Please design the plate that keeps a rover's leg from sinking into loose sand. It sits across the tip of the leg, under a rubber tread.

Datum is the middle of the leg's end face. That face is 15 mm wide along the wheel's axle. Across the axle it offers a 48.3 mm seat between two lugs, each 2 mm high. The leg has a 4.5 mm hole at the datum. The tread covers the middle 25 mm of the plate's outer side and is about 19 mm thick.

On soft ground one foot may carry the whole rover, 150 N, spread over the plate. It will hit stones and lie in full sun. The plate may reach 50 mm to each side along the axle. Ten are needed a year.

The plate needs area, and it must bend over a stone without cracking. I cut it from 2 mm UV-stabilised polycarbonate sheet and bend it hot over a form. The plain grade turns brittle in the sun, and would in time crack on a stone.

It is 87 mm long along the axle and 48 mm wide, so it drops between the leg's lugs with 0.15 mm each side. The lugs stop it turning, and one M4 screw through the middle is enough.

Beyond a 32 mm flat, both ends bend 12° toward the ground. They meet the sand about 6 mm before the flat does. The 12 mm corner radii leave no sharp point to catch.

With 150 N spread evenly, each side beyond the leg takes 62 N at 18 mm. That bends a 48 x 2 mm section to about 35 MPa, against a yield of some 60 MPa.

The part in CadQuery (millimetres):

```python
"""Cross plate."""

import math
import cadquery as cq


def sin(degrees):
    return math.sin(math.radians(degrees))


def cos(degrees):
    return math.cos(math.radians(degrees))


def toward(start, length, degrees):
    """The point that lies so far from start, in that direction."""
    return (start[0] + length * cos(degrees), start[1] + length * sin(degrees))


CLEAR = {3: 3.4, 4: 4.5, 5: 5.5, 6: 6.6}  # clearance holes, ISO 273
CROSS_L, CROSS_W, CROSS_T, CROSS_FLAT, CROSS_RISE, CROSS_R = 88, 48, 2, 32, 12, 12


def make_cross_plate():
    """z points outward, x along the axle."""
    tip = toward((CROSS_FLAT / 2, 0), (CROSS_L - CROSS_FLAT) / 2, CROSS_RISE)
    inner = 10  # bend radius
    outer = inner + CROSS_T
    center = (CROSS_FLAT / 2 - outer * math.tan(math.radians(CROSS_RISE / 2)), outer)
    half = (
        cq.Workplane("XZ")
        .workplane(offset=-CROSS_W / 2)
        .moveTo(0, 0)
        .lineTo(center[0], 0)
        .threePointArc(toward(center, outer, CROSS_RISE / 2 - 90), toward(center, outer, CROSS_RISE - 90))
        .lineTo(*tip)
        .lineTo(*toward(tip, CROSS_T, CROSS_RISE + 90))
        .lineTo(*toward(center, inner, CROSS_RISE - 90))
        .threePointArc(toward(center, inner, CROSS_RISE / 2 - 90), (center[0], CROSS_T))
        .lineTo(0, CROSS_T)
        .close()
        .extrude(CROSS_W)
        .edges()
        .filter(lambda e: abs(e.Length() - CROSS_T) < 0.01 and e.Center().x > tip[0] - 1)
        .fillet(CROSS_R)
    )
    hole = cq.Workplane("XY").circle(CLEAR[4] / 2).extrude(CROSS_T)
    return half.mirror("YZ", union=True).cut(hole)


result = make_cross_plate()
```
